Carries the secondary of a small pulse transformer and keeps it off the primary. Datum: centre on the coil's axis; x toward the high-voltage end, z up.

- Winding: 10,200 turns of 0.04 mm wire; 9.7 kV peak in use, 12.6 kV unloaded. It is wound at random; turns that can touch may differ by 2.2 kV at most.
- Core, put in from the low end: a rod 8 x 60 under a primary 8.6 across. Tape 9.4 across, 8 wide, is centred 52 from the inner end. Both primary leads leave at the low end.
- Board surface at z = -8. Two 1 mm pins at (-26.6, -5.5) and (26.6, 5.5) go through it; the wire ends are wrapped on them above the board.
- Room: 62 long, 16.6 wide, up to z = 9.7. Two feet of a wire comb reach down into it to z = 7.2, at x = -4.9 to -3.1 and from 5.5 to 8.3 out on each side of the axis.
- Everything is then cast in resin under vacuum, which must fill all gaps.
- 3,000 a year.

Voltage sets the shape. Six chambers, each 7 mm wide, share the winding, so each sees 1.6 kV in use and 2.1 kV unloaded. The partitions are up to 1.2 mm thick and reach down to the board as feet. Slots 1.2 mm wide let the wire cross from chamber to chamber.

I mould it in glass-filled PBT, which bears soldering, over the two pins. The bore's draft works for me: the core enters at the wide, low end, and the tube wall grows from 1.2 to 1.7 mm at the hot end. With 0.5 mm of resin that makes 2.2 mm, or 5.7 kV/mm at 12.6 kV.

Three ribs in the bore centre the primary at the hot end and the tape at the other, and resin runs between them. A 1.2 mm end wall stops the core. The 8 mm rod covers its 6 mm vent, which alone would leave air in the gap at the hot end, where the resin could then break down. So three notches 2 mm wide, midway between the ribs, run from the vent out to the bore, 4.8 mm from the axis and 0.8 mm past the rod. One is at the top, where air gathers.

The 4 mm cheeks hold the pins. A step under each bares 1.4 mm of pin above the board for the wrap.

The model, in CadQuery:

```python
"""Bobbin. Its axis is x. The partitions stand on the board, and the pins are moulded into the cheeks.

The core goes in at the cold end, up to a wall at the hot end, where the tube is thickest."""

import cadquery as cq

DRAFT = 1
BORE_DRAFT = 0.5
BOARD_T = 1.6
LEAD_OUT = 1
BUS_Y = 5.5
CHAMBERS = 6
TUBE_D, TUBE_BORE, FLANGE_W, CHAMBER, PARTITION, CHEEK, CROSSING = 13, 9.6, 15, 7, 1.2, 4, 1.2
CORE_RIBS, CORE_RIB, CORE_SEAT, VENT_D, NOTCH_W = 3, (1.9, 1.8), 8.7, 6, 2
COIL_Z = 8
PIN_INSET = 1.4
PIN_D = 1
PIN_L = 6
BOBBIN_L = CHAMBERS * (CHAMBER + PARTITION) - PARTITION + 2 * CHEEK
CORE_STOP = BOBBIN_L / 2 - PARTITION
COIL_PINS = [(end * (BOBBIN_L / 2 - PIN_INSET), end * BUS_Y) for end in (-1, 1)]  # cold end, hot end
CROSSING_Z = -TUBE_D / 2 - 0.1  # floor of the slots in which the secondary's wire passes the flanges
PIN_FOOT = -COIL_Z - BOARD_T - LEAD_OUT


def level(z):
    return cq.Workplane("XY", origin=(0, 0, z))


stop, depth = cq.Plane.named("YZ", origin=(CORE_STOP, 0, 0)), CORE_STOP + BOBBIN_L / 2
bobbin = cq.Workplane("YZ").circle(TUBE_D / 2).extrude((BOBBIN_L - CHEEK) / 2, both=True)
for count, pitch, thick, drop in ((2, BOBBIN_L - CHEEK, CHEEK, FLANGE_W / 2), (CHAMBERS - 1, CHAMBER + PARTITION, PARTITION, COIL_Z)):
    for height in (FLANGE_W / 2, -drop):
        flanges = level(0).rarray(pitch, 1, count, 1).rect(thick, FLANGE_W).extrude(height, taper=DRAFT)
        bobbin = bobbin.union(flanges)

bobbin = bobbin.cut(cq.Workplane(stop).circle(TUBE_BORE / 2).extrude(-depth, taper=-BORE_DRAFT))

# ribs centre the primary at the hot end and its tape at the cold end; the resin runs between them
ribs = (
    cq.Workplane(stop)
    .polarArray((CORE_SEAT + CORE_RIB[0]) / 2, -90, 360, CORE_RIBS)
    .rect(*CORE_RIB)
    .extrude(PARTITION - depth, taper=BORE_DRAFT)
)
bobbin = bobbin.union(ribs)
bobbin = bobbin.cut(cq.Workplane(stop).circle(VENT_D / 2).extrude(PARTITION))

# the rod covers the vent; notches between the ribs, one of them at the top, let the air out past it
notches = (
    cq.Workplane(stop)
    .polarArray(TUBE_BORE / 2, 90, 360, CORE_RIBS)
    .rect(TUBE_BORE / 2, NOTCH_W)
    .extrude(PARTITION)
    .intersect(cq.Workplane(stop).circle(TUBE_BORE / 2).extrude(PARTITION))
)
bobbin = bobbin.cut(notches)

# the wire goes through these slots to the floor of each chamber, and out to the pins
slots = level(CROSSING_Z).rect(BOBBIN_L, CROSSING).extrude(TUBE_D / 2 - COIL_Z)
# a step under each cheek leaves room to wrap it on the pin
steps = (
    level(CROSSING_Z)
    .rarray(BOBBIN_L, 1, 2, 1)
    .rect(2 * (CHEEK - PARTITION), FLANGE_W)
    .extrude(TUBE_D / 2 - COIL_Z)
)
pins = level(PIN_FOOT).pushPoints(COIL_PINS).circle(PIN_D / 2).extrude(PIN_L)

result = bobbin.cut(slots).cut(steps).cut(pins)
```
